When a child forces a toy robot's arm, a clutch in the shoulder has to slip before the drive behind it is overloaded, and click into a new position no more than 25° on. Two of these parts work face to face, greased, on a stem up to 5.8 mm thick, each held over 2 mm of its thickness in a hexagonal pocket 14.15 mm across flats (14.3 mm round the sprung one), with their backs 5.2 mm apart when engaged; a coil spring of 12 mm outside diameter presses one toward the other with 13 N and lets it slide back 0.7 mm. The slip torque should lie between 0.05 and 0.18 N m, greased or dry, and 240,000 pieces are needed a year.

Face teeth suit a clutch that must both slip and index. Eighteen of them give 20° steps. Their flanks slope at 25° and are 0.55 mm high at the 6.8 mm rim, so the sprung disc lifts less than the 0.7 mm allowed. Without friction they would slip at about 13 × 5 × tan 25° = 30 N mm. With friction on flanks and pocket I estimate 0.07 N m greased and 0.15 N m dry, to be tested.

Acetal slides on itself with little wear and moulds crisp teeth. The base is a hexagon, 14 mm across flats and 2 mm thick, which takes the torque in its pocket and still slides. The bore is 6.4 mm, clear of the stem.

One mould serves both sides of the clutch. The teeth are turned a quarter of a pitch from the hexagon, so a disc laid over its twin meets teeth with gaps while the flats line up. The crests are trimmed by 0.06 mm at the rim, so that the flanks seat before the tips do, but as drawn the trim is level and runs out at a radius of 5.3 mm. From there in to the bore the tips reach the roots just as the flanks seat. Before the mould is cut, the trim must follow the slope of the crests, 0.06 mm deep over their whole length.

The part in CadQuery (millimetres):

```python
"""Ratchet disc. Two of these, face to face and greased, make the slip clutch of a shoulder.."""

import math
import cadquery as cq

RATCHET_AF, RATCHET_BORE, RATCHET_T, RATCHET_PITCH_H = 14, 6.4, 2, 2.6
RATCHET_TEETH = 18
RATCHET_R = 6.8
RATCHET_LIFT = 0.55


def polar(r, degrees):
    return r * math.cos(math.radians(degrees)), r * math.sin(math.radians(degrees))


half = 180 / RATCHET_TEETH
disc = (
    cq.Workplane("XY")
    .polygon(6, RATCHET_AF / math.cos(math.radians(30)))
    .extrude(RATCHET_T)
    .union(cq.Workplane("XY").circle(RATCHET_R).extrude(RATCHET_PITCH_H + RATCHET_LIFT / 2 - 0.06))
)


def notch(r):  # flanks and roots all run to one point on the axis
    rise = RATCHET_LIFT / 2 * r / RATCHET_R
    tips = [(*polar(r, a), RATCHET_PITCH_H + rise) for a in (0, 2 * half)]
    root = (*polar(r * math.cos(math.radians(half)), half), RATCHET_PITCH_H - rise)
    return cq.Wire.makePolygon(
        [cq.Vector(*p) for p in (tips[0], root, tips[1], (*tips[1][:2], 4), (*tips[0][:2], 4))],
        close=True,
    )


gap = cq.Solid.makeLoft([notch(2.8), notch(RATCHET_R + 0.2)], True)
for k in range(2):
    gaps = [
        gap.rotate(cq.Vector(0, 0, 0), cq.Vector(0, 0, 1), 2 * half * i - half / 2)
        for i in range(k, RATCHET_TEETH, 2)
    ]
    disc = disc.cut(cq.Workplane("XY").newObject(gaps))

result = disc.cut(cq.Workplane("XY").circle(RATCHET_BORE / 2).extrude(5, both=True))
```
